At the back of a robot an upright plastic panel carries the charging contacts, and a pair of these parts, 50 a year, holds it on the steel base plate. Take as datum the point on the plate below the panel's forward face, in line with one column of its screws. The plate has two M4 threads 13 mm forward of it, 5.5 mm to each side; the panel's M3 screws come in from behind at 35 and 79 mm height. A sensor's body begins 12 mm to one side. When the robot backs into its dock, the contacts, 44 mm up, push forward with about 100 N, shared by both parts. The room is dry.

An angle with a foot and an upright does this, laser-cut and bent once from 3 mm S235 and zinc plated. The panel's screws go straight into threads in the upright, so nobody has to hold nuts behind it.

The sensor limits the width: 22 mm leaves 1 mm beside it. Docking puts 50 N on each upright, 42.5 mm above the foot's middle. That is 2.1 N m. At its two screw holes the foot has a section of (22 - 9) x 3²/6 = 19.5 mm³, so it sees 109 MPa, under half of the steel's 235.

The foot runs 32 mm forward, 19 past its screws, because the push tips the bracket that way. The two screws then share about 110 N. Their holes are 4.5 mm, so the panel can be lined up with its window. The upright is 86 mm high, 7 above the top screw.

CAD program (build123d, mm):

```python
"""Panel bracket. The origin is the brief's datum; x, here named LEFT, runs to the robot's rear, and z up."""

from build123d import *

UP = (0, 0, 1)
LEFT = (1, 0, 0)
CUT = Mode.SUBTRACT
CLEAR = {2: 2.4, 2.5: 2.9, 3: 3.4, 4: 4.5, 5: 5.5, 6: 6.6, 8: 9}  # ISO 273 medium


def four(x, y, about=(0, 0)):
    """The corners of an upright rectangle: the lower two, then the upper two."""
    return [(about[0] + sx * x, about[1] + sy * y) for sy in (-1, 1) for sx in (1, -1)]


def seat(at, out=UP):
    """The place of a screw or a fitting whose head looks along out."""
    return Plane(origin=at, z_dir=out).location


SHEET_T = 2
BEND_R = 2
BASE_Z = 116
BASE_T = 5
BASE_TOP = BASE_Z + BASE_T
PANEL_Z = 178
PANEL_H = 64
PANEL_HOLES = four(62, 22)
PANEL_BRACKET_W, PANEL_BRACKET_T, PANEL_BRACKET_HOLES = 22, 3, [(-13, -5.5), (-13, 5.5)]


def rods(places, d, z0, z1, mode=Mode.ADD):
    """A cylinder from z0 to z1 on the axis of each place or point."""
    with Locations(*[(p if isinstance(p, Location) else Pos(*p)) * Pos(0, 0, (z0 + z1) / 2) for p in places]):
        return Cylinder(d / 2, abs(z1 - z0), mode=mode)


def folded(line, width, t=SHEET_T, r=BEND_R):
    """A strip along y, bent to a middle line of corners (x, z)."""
    with BuildPart() as part:
        with BuildSketch(Plane.XZ):
            with BuildLine():
                FilletPolyline(*line, radius=r + t / 2)
                offset(amount=t / 2, side=Side.BOTH, kind=Kind.ARC)
            make_face()
            for end, before in ((line[0], line[1]), (line[-1], line[-2])):
                way = (Vector(end) - Vector(before)).normalized()
                with Locations(Vector(end) + way * t):
                    Rectangle(2 * t, 2 * t, mode=CUT)
        extrude(amount=width / 2, both=True)
    return part.part


PANEL_BRACKET_LINE = [(-32, PANEL_BRACKET_T / 2), (-PANEL_BRACKET_T / 2, PANEL_BRACKET_T / 2), (-PANEL_BRACKET_T / 2, PANEL_Z + PANEL_H / 2 - 3 - BASE_TOP)]

with BuildPart() as part:
    add(folded(PANEL_BRACKET_LINE, PANEL_BRACKET_W, PANEL_BRACKET_T, PANEL_BRACKET_T))
    rods(PANEL_BRACKET_HOLES, CLEAR[4], 0, PANEL_BRACKET_T, CUT)
    rods([seat((0, 0, PANEL_Z + y - BASE_TOP), LEFT) for _, y in PANEL_HOLES[::2]], 3, -PANEL_BRACKET_T, 0, CUT)

result = part.part
```
